- Centres the sliding copper stem of a vacuum switch, limits its twist and stops its travel.
- Datum: the top of a steel ring, 42 mm outside and 30 inside, with three M3 threads on a 36 mm circle. Peg holes of 3.7 mm lie on that circle, 30 degrees on from each. Round the ring stands a steel rim, 46.7 mm across inside at the datum, which rises to 0.5 mm above it.
- Below, from -6 to -10 mm, is a neck of 27.9 mm bore; under it a bellows of 30 mm bore, whose air must breathe past the part.
- Stem: 17.4 mm. Its 22 mm collar has its top at -7.2 mm when closed, and must stop after rising 7 mm. Wear lowers it by 2 mm.
- Collar keyways: three, 6 mm wide, floor 8.75 from the axis, 60 degrees from the screws, running 25 mm down from its top.
- Twist: under 1 degree at 10 Nm. Side push: 100 N, up to 39.5 mm above the datum.
- Stem at 105 °C; flame-retardant; 20,000 a year.

Bearing, keys, stop, pegs and vents in one piece make this a moulding. Glass-filled, flame-retardant PBT is stiff, slides on greased metal and suits a hot stem.

A disc 48 across carries a sleeve 27.6 across, which reaches 28 mm down from the top face. The top 4 mm is the bearing, with 0.2 mm of play. The worst side push loads it with about 250 N, or 3.6 MPa on average. Below it the bore widens to 22.3 for the collar, and the step between them is the stop.

Three keys, 5.88 wide, leave 0.06 a side, or 0.3 degrees. The mould needs draft, so their flanks are shaved parallel afterwards to keep that play constant along the stroke.

Three 4 mm vents run down the sleeve's outside. Each lies behind a key, where the wall is thickest. Pegs of 3.3 mm take the torque once set in epoxy, and counterbores sink the screw heads.

The model, in CadQuery:

```python
"""Guide. Hangs from its top face, z = 0, which lies 3.8 mm above the brief's datum. Under the bearing, the closed sleeve is a keyed socket for the stem's collar; the vents run on down its outside."""

from math import radians, tan
import cadquery as cq

BRAZE_GAP = 0.1  # on the diameter
STEM_HOLE = 17.5
STEM_D = STEM_HOLE - BRAZE_GAP
COLLAR_D = 22  # carries the keyways, and stops against the guide
KEYWAY_W = 6
KEYWAY_FLOOR = 8.75
GUIDE_D, GUIDE_T, GUIDE_EDGE = 48, 2.5, 0.3
RIB_D, RIB_H = 44, 1.3
RIB_W, BOSS_D, ROOT_R = 2, 7.5, 0.7
SCREWS = 3
SCREW_CIRCLE = 36
SCREW_START = 90
COUNTERBORE_D = 6.5
SCREW_HOLE = 3.4
COUNTERBORE_L = 1.8
VENT_D, VENT_CIRCLE = 4, 27
SLEEVE_D, SLEEVE_L, BEARING_L, SOCKET_PLAY, DRAFT = 27.6, 28, 4, 0.3, 0.5
BEARING_PLAY = 0.2  # on the diameter, at the moulded bore's narrow end
KEY_PLAY, KEY_BORE, KEY_LEAD, KEY_EASE = 0.12, 18.8, 1.5, 0.5  # a key behind each vent limits the stem's twist; js8 in a keyway JS9, it slides at 105 C
PEG_D = 3.3
PEG_L = 2.5
PEG_BOSS_D = 5.5
PEG_TURN = 30

key_stock = 0
key_draft = 0

socket_l = SLEEVE_L - BEARING_L
key = (KEYWAY_W - KEY_PLAY) / 2 + key_stock
root = key + (socket_l - KEY_LEAD) * tan(radians(key_draft))

guide = (
    cq.Workplane("XY")
    .circle(GUIDE_D / 2)
    .extrude(-GUIDE_T)
    .faces(">Z")
    .edges()
    .fillet(GUIDE_EDGE)
)
sleeve = (
    cq.Workplane("XY", origin=(0, 0, -GUIDE_T))
    .circle(SLEEVE_D / 2)
    .extrude(-(SLEEVE_L - GUIDE_T), taper=DRAFT)
)
guide = guide.union(sleeve)
guide = (
    guide.edges("%CIRCLE")
    .filter(lambda e: abs(e.Center().z + GUIDE_T) < 1e-3)
    .sort(lambda e: e.Length())[0]
    .fillet(ROOT_R)
)

hollow = (
    cq.Sketch()
    .circle(RIB_D / 2 - RIB_W)
    .parray(SCREW_CIRCLE / 2, SCREW_START, 360, SCREWS)
    .circle(BOSS_D / 2, mode="s")
    .reset()
    .parray(SCREW_CIRCLE / 2, SCREW_START + PEG_TURN, 360, SCREWS)
    .circle(PEG_BOSS_D / 2, mode="s")
    .reset()
    .clean()
    .vertices()
    .fillet(RIB_W / 2)
    .reset()
)
rib = (
    cq.Workplane("XY", origin=(0, 0, -GUIDE_T))
    .circle(RIB_D / 2)
    .extrude(-RIB_H)
    .cut(cq.Workplane("XY", origin=(0, 0, -GUIDE_T)).placeSketch(hollow).extrude(-RIB_H))
)
pegs = (
    cq.Workplane("XY", origin=(0, 0, -GUIDE_T - RIB_H))
    .polarArray(SCREW_CIRCLE / 2, SCREW_START + PEG_TURN, 360, SCREWS)
    .circle(PEG_D / 2)
    .extrude(-PEG_L)
)
guide = guide.union(rib).union(pegs)

socket = (
    cq.Workplane("XY", origin=(0, 0, -BEARING_L))
    .circle((COLLAR_D + SOCKET_PLAY) / 2)
    .extrude(-socket_l, taper=-DRAFT)
)
guide = guide.cut(socket)

# the keys' flanks end up parallel, so that their play is the same all along the stroke
key_bar = (
    cq.Workplane("YZ", origin=(KEYWAY_FLOOR, 0, -SLEEVE_L))
    .polyline([(key - KEY_EASE, 0), (key, KEY_LEAD), (root, socket_l),
               (-root, socket_l), (-key, KEY_LEAD), (KEY_EASE - key, 0)])
    .close()
    .extrude((VENT_CIRCLE - VENT_D) / 2 - KEYWAY_FLOOR)
)
for i in range(SCREWS):
    guide = guide.union(key_bar.rotate((0, 0, 0), (0, 0, 1), SCREW_START + 180 + i * 360 / SCREWS))

key_bore = (
    cq.Workplane("XY", origin=(0, 0, -BEARING_L))
    .circle(KEY_BORE / 2)
    .extrude(-socket_l, taper=-DRAFT)
)

# the bearing's bore, with the chamfer at its lower end
bearing_r = (STEM_D + BEARING_PLAY) / 2
slope = tan(radians(DRAFT))
bearing_bore = (
    cq.Workplane("XZ")
    .polyline([
        (0, 0),
        (bearing_r, 0),
        (bearing_r + (BEARING_L - GUIDE_EDGE) * slope, GUIDE_EDGE - BEARING_L),
        (bearing_r + BEARING_L * slope + GUIDE_EDGE, -BEARING_L),
        (0, -BEARING_L),
    ])
    .close()
    .revolve(360, (0, 0, 0), (0, 1, 0))
)
guide = guide.cut(key_bore).cut(bearing_bore)

vents = (
    cq.Workplane("XY")
    .polarArray(VENT_CIRCLE / 2, SCREW_START + 180, 360, SCREWS)
    .circle(VENT_D / 2)
    .extrude(-SLEEVE_L, taper=-DRAFT)
)
guide = (
    guide.cut(vents)
    .copyWorkplane(cq.Workplane("XY"))
    .polarArray(SCREW_CIRCLE / 2, SCREW_START, 360, SCREWS)
    .cboreHole(SCREW_HOLE, COUNTERBORE_D, COUNTERBORE_L)
)

result = guide
```
